Needed: the rear shell of the screen head on a delivery robot, 200 a year. It is in full view, handled daily and wiped damp.

Measure from the middle of the face's lower edge: x across, y up the face, depth behind it.

- Front bezel: 264 × 230, corner radius 32. It meets the shell at depth 6 and has a 2 mm locating lip inside.
- Bezel bosses, M3, ending at depth 9: x = ±110, y = 18 and 212.
- Carrying bracket: two tabs against the back at depth 36, M4 at x = ±63, y = 70 and 110. The tabs' inner edges are at x = ±54.
- Stiffeners: two aluminium angles, 20 × 20 × 2 and 164 long, glued inside the back under the same four screws, from x = ±55 to ±75 and y = 56 to 220. They carry a blow or push on the head's top down to the bracket.
- Cables and a 78 mm wide camera come in between the tabs, from the lower edge up to y = 90.
- Emergency stop: 16 mm panel switch in the top, x = −54, depth 19, struck by hand.
- The electronics inside reach depth 26.

The shell carries the screen and bezel, about 0.6 kg.

Screw towers, a lip seat and a large opening inside one visible shell call for injection moulding. ABS takes knocks and wiping. The walls are 3 mm and draft 1.5°, the back edge is rounded to 7 mm, and the rim is rebated for the bezel's lip.

Four hollow towers reach forward to the bezel's bosses. Their screws go in from behind, down wells with a 3 mm floor. The tower walls are about 1.8 mm, thinner than the shell, so they sink less at the back.

The cable opening is 100 mm wide, to clear the tabs, and 96 mm high. It runs out through the lower wall with 3° sides, so the mould opens without a slide. Four 4.5 mm holes take the bracket's screws.

The stop switch's hole lies across the mould's draw, so it is drilled afterwards at 16.2 mm.

The model, in CadQuery:

```python
"""Head back."""

import cadquery as cq

SIDES = (-1, 1)
CLEAR = {3: 3.4, 4: 4.5, 5: 5.5, 6: 6.6, 8: 9}
HEAD_W = 264
HEAD_H = 230
HEAD_D = 36
HEAD_R = 32
HEAD_BACK_R = 7
BEZEL_D = 6
DRAFT = 1.5
HEAD_WALL, HEAD_LIP, HEAD_HATCH, BEZEL_BOSS = 3, 2, (100, 96, 19), 9
FLANGE_X = 63
FLANGE_YS = (70, 110)
FLANGE_SCREWS = [(s * FLANGE_X, y) for s in SIDES for y in FLANGE_YS]
HEAD_SCREWS = [(s * 110, HEAD_H / 2 + t * 97) for s in SIDES for t in SIDES]
STOP_X = -54
STOP_BACK = 19
STOP_D = 16
STOP_HOLE = STOP_D + 0.2
STOP_PLACE = cq.Location((STOP_X, HEAD_H, -BEZEL_D), (-90 - DRAFT, 0, 0)) * cq.Location((0, STOP_BACK - BEZEL_D, 0))


def rod(d, z0, z1, at=((0, 0),), plane="XY"):
    return cq.Workplane(plane).workplane(offset=z0).pushPoints(at).circle(d / 2).extrude(z1 - z0)


def rounded(w, l, r, z=0, at=(0, 0)):
    outline = cq.Sketch().rect(w, l).vertices().fillet(r)
    return cq.Workplane("XY", origin=(*at, z)).placeSketch(outline)


def head_outline(inset, depth):
    return rounded(HEAD_W - 2 * inset, HEAD_H - 2 * inset, HEAD_R - inset, -depth, (0, HEAD_H / 2))


def head_body(wall=0):
    return (
        head_outline(wall, BEZEL_D)
        .extrude(BEZEL_D + wall - HEAD_D, taper=DRAFT)
        .faces("<Z")
        .edges()
        .fillet(HEAD_BACK_R - wall)
    )


def pillar(d, z0, z1, at):
    """Drafted bosses or wells, d across at z0 and wider at z1."""
    return cq.Workplane("XY").workplane(offset=z0).pushPoints(at).circle(d / 2).extrude(z1 - z0, taper=-DRAFT)


def head_hollow():
    """The room inside the back shell, round its four screw towers."""
    return (
        head_body(HEAD_WALL)
        .union(head_outline(HEAD_WALL / 2 - 0.1, BEZEL_D).extrude(-HEAD_LIP - 0.3, taper=DRAFT))  # rebate for the bezel's lip
        .cut(pillar(10.5, -BEZEL_BOSS, -HEAD_D, HEAD_SCREWS))
    )


def head_hatch():  # for the cables and the depth camera
    return rounded(HEAD_HATCH[0], 2 * HEAD_HATCH[1], 8, -HEAD_D).extrude(HEAD_HATCH[2], taper=3)


def head_shell():
    """The head's back as it is moulded."""
    return (
        head_body()
        .cut(head_hollow())
        .cut(pillar(7, -BEZEL_BOSS - HEAD_WALL, -HEAD_D, HEAD_SCREWS))
        .cut(rod(CLEAR[3], -BEZEL_BOSS, -HEAD_D, HEAD_SCREWS))
        .cut(rod(CLEAR[4], HEAD_WALL - HEAD_D, -HEAD_D, FLANGE_SCREWS))
        .cut(head_hatch())
    )


# 16 mm panel hole, IEC 60947-5-1
result = head_shell().cut(rod(STOP_HOLE, -HEAD_WALL - 1, 1, plane=cq.Plane(STOP_PLACE)))
```
